- Joins a roller brush to the stub shafts at its ends. The same part must serve the driven end and the idle end.
- Datum: the end of the brush's core tube, positive outward.
- Core tube: 50 outside, 44 bore, with a 4 mm cross hole at −16.
- Idle end: a 19.94 shank reaches past −16 and is pinned there together with tube and plug.
- Driven end: a stub with a narrow 19.8 crown, crossed by a 4 mm slotted spring pin 40 long at −3. The brush must slide off this stub endwise, and tilt 8 degrees on it, about the pin's axis, while being changed.
- Torque up to 3 N m at 267 rpm.
- Constantly wet, with grit; no grease.
- 200 a year.

Two kinds of joint have to fit in one piece: a fixed one at the idle end and a pull-off one at the drive.

The body is 43.9 across and reaches 26 mm into the tube, with a 50 × 3 mm flange against the tube's end. A 4 mm cross hole at −16 pins it to the tube, and at the idle end to the shank as well. The 20 mm bore is close on the shank, yet lets the drive stub's narrow crown rock.

For the drive, a slot 4.8 wide and 9 deep crosses the outer face. The pin must drop in endwise; its free ends, which spring open to as much as 4.6 mm, then stop 0.7 mm short of the bottom and have at least 0.2 mm of play across the slot. In a slot 4.1 wide, close on the pin's nominal 4 mm, they would jam, because it is up to 0.5 mm too narrow for them. At 3 N m each half of the pin pushes with about 100 N at a 15 mm radius, roughly 2.5 MPa on the slot's side.

Acetal carries that easily, runs wet without grease and doesn't corrode. The plug is turned and reamed in one set-up, then slotted and drilled.

The part in FreeCAD (millimetres):

```python
"""Brush plug."""

import FreeCAD as App
import Part
from FreeCAD import Vector

X = Vector(1, 0, 0)
CORE_D = 50
CORE_END = 298
CROSS_PIN_X = 282
SLOT_W = 4.8  # the spring pin's free ends open to as much as 4.6
SLOT_DEPTH = 9
PLUG_FLANGE = 3
BRUSH_PLUG = dict(outside=[(21, -26), (21.95, -25), (21.95, 0), (CORE_D / 2, 0), (CORE_D / 2, PLUG_FLANGE)], inside=[(10, -26), (10, PLUG_FLANGE)])
PLUG_BORES = [(Vector(22, 0, CROSS_PIN_X - CORE_END), -X, 4, 44)]


def half_section(outside, inside):
    """The half section of a turned piece, to be revolved about z."""
    points = [Vector(r, 0, z) for r, z in [*outside, *reversed(inside)]]
    return Part.Face(Part.makePolygon(points + points[:1]))


plug = half_section(**BRUSH_PLUG).revolve(Vector(0, 0, 0), Vector(0, 0, 1), 360)
slot = Part.makeBox(2 * CORE_D, SLOT_W, SLOT_DEPTH, Vector(-CORE_D, -SLOT_W / 2, PLUG_FLANGE - SLOT_DEPTH))
plug = plug.cut(slot)
for at, along, d, depth in PLUG_BORES:
    plug = plug.cut(Part.makeCylinder(d / 2, depth, at, along))

result = plug
Part.show(result)
```
